We need the pads that carry the free guide rail of a robot track. Six lie in line on a welded bed, on a 150 mm square steel tube with 8 mm walls and a flat top 118 mm wide.

The rail's foot is 45 mm wide and runs along the tube's centreline. Its M12 screws stand every 105 mm on that line and reach 24 mm below the foot. There are 54 of them, nine to a pad, and the pitch runs on unbroken from pad to pad.

A guide block 135 mm long passes over, pressing with up to 66 kN or lifting with up to 50 kN. The bed comes out of welding a few millimetres out of flat, but the rail must lie on one plane and be free to shift sideways while it is gauged. Coolant mist is present. 360 a year.

The tube's wall is too thin to be milled flat, so the pad has to bring the metal for it. I saw it from 16 mm S355 flat bar, weld it on, and mill it to 12 mm with the other five once the bed is stress-relieved. The 4 mm of stock takes up the distortion.

Nine screws at 105 mm need 945 mm. The pad is 940 mm long, which leaves a 5 mm gap to the next, and its end holes are 50 mm from the ends.

A width of 60 mm gives the 45 mm foot 7.5 mm on each side, so the rail can be shifted, and leaves 29 mm of flat tube on each side for the welds. The top has no shoulder, since the rail is set by gauge.

The M12 holes are tapped after welding, through pad and tube wall together. That gives 20 mm of thread. A lifting block hangs on about two screws, 25 kN each.

CAD program (CadQuery, mm):

```python
"""Front seat."""

import cadquery as cq

SEAT_STOCK = 4
RAIL_PITCH = 105
SEAT_SCREWS = 9
SEAT_PITCH = SEAT_SCREWS * RAIL_PITCH
SEAT_GAP = 5
SEAT_T = 16 - SEAT_STOCK
SEAT_L = SEAT_PITCH - SEAT_GAP
FRONT_SEAT_W = 60
RAIL_SCREW_D = 12

seat = (
    cq.Workplane("XY")
    .box(SEAT_L, FRONT_SEAT_W, SEAT_T, centered=(True, True, False))
    .faces(">Z")
    .workplane(origin=(0, 0, SEAT_T))
    .rarray(RAIL_PITCH, 1, SEAT_SCREWS, 1)
    .hole(RAIL_SCREW_D)
)

result = seat
```
